- Face of a shallow drawer in a steel tool cabinet; two in each, 4,000 a year.
- Datum: the frame's face and the drawer's lower line. The opening is 697 mm wide. Drawers repeat every 93 mm, with gaps of 2 to 6 mm all round.
- The tray is 671 mm wide. Its front tabs lie 25.8 mm behind the frame's face, from 18 to 68 mm up, and are spot welded to this part. A stiffening rib under the tray hangs almost to the lower line and should be hidden.
- An aluminium grip closes the top. It is 29 mm deep and 1.5 mm thick on top. It clamps a sheet edge 0.76 mm thick that hangs 10 mm, with its front 4 mm behind the frame's face, and it hooks behind the tray-side sheet.
- Fingers reach up behind the grip from below.
- Pull at the grip: 200 N.
- Splashes of oil and water.

The grip and the tray fix the top and the depth, so my freedom is in the lower half. I fold the whole face from one blank of 0.76 mm DC01, 691 mm wide and 89 mm high with its grip. That leaves 3 mm at the sides and 4 mm between drawers.

The main face lies 25 mm back, flat against the tray's tabs. Its top runs forward and turns down into the 10 mm lip that the grip clamps.

Below, a sloping ledge comes forward by 10 mm, and the edge then turns back in a 30 mm flange. This hides the rib and stiffens the long lower edge, which the tabs don't hold. The ledge starts only 18 mm up, so 42 mm stays open under the grip for fingers.

It is laser cut. A gooseneck punch is needed for the ledge's nose and the top. The powder coat goes on after the face is welded to its tray.

The model, in CadQuery:

```python
"""Shallow front."""

import cadquery as cq

T = 0.76
WIDE_FLANGE = 20
WIDTH = 1170
POST_W = 45
DIVIDER_X = -157
OPENING_X = WIDTH / 2 - POST_W
SIDE_GAP = 3
SHALLOW_H = 89
RECESS, LEDGE_Y, LEDGE_TOP, LEDGE_NOSE = 25, 15, 18, 7
LIP_Y, LIP = 4, 10  # the folded lip that the pull slides on
PULL_WALL = 1.5


def folded(corners, start, end, t=T):
    """A folded strip. The corners trace one face, and the metal lies to their left."""
    near = [cq.Vector(*c) for c in corners]
    ways = [(b - a).normalized() for a, b in zip(near, near[1:])]
    lefts = [cq.Vector(-w.y, w.x) for w in ways]
    far = [
        p + (m + n) * (t / (1 + m.dot(n)))
        for p, m, n in zip(near, lefts[:1] + lefts, lefts + lefts[-1:])
    ]
    strip = (
        cq.Workplane("YZ", origin=(start, 0, 0))
        .polyline([(p.x, p.y) for p in near + far[::-1]])
        .close()
        .extrude(end - start)
    )
    middle = (start + end) / 2
    for p, q, m, n in zip(near[1:], far[1:], lefts, lefts[1:]):
        outside, inside = (p, q) if m.cross(n).z > 0 else (q, p)
        for corner, radius in ((inside, t), (outside, 2 * t)):
            bend = cq.selectors.NearestToPointSelector((middle, corner.x, corner.y))
            strip = strip.edges(bend).fillet(radius)
    return strip


front_w = OPENING_X - DIVIDER_X - 2 * SIDE_GAP

top = SHALLOW_H - PULL_WALL
lip = [(LIP_Y + T, top - LIP), (LIP_Y + T, top - T), (RECESS, top - T)]
ledge = [(RECESS, LEDGE_TOP), (LEDGE_Y, LEDGE_NOSE), (LEDGE_Y, 0), (RECESS + WIDE_FLANGE, 0)]

result = folded(lip + ledge, -front_w / 2, front_w / 2)
```
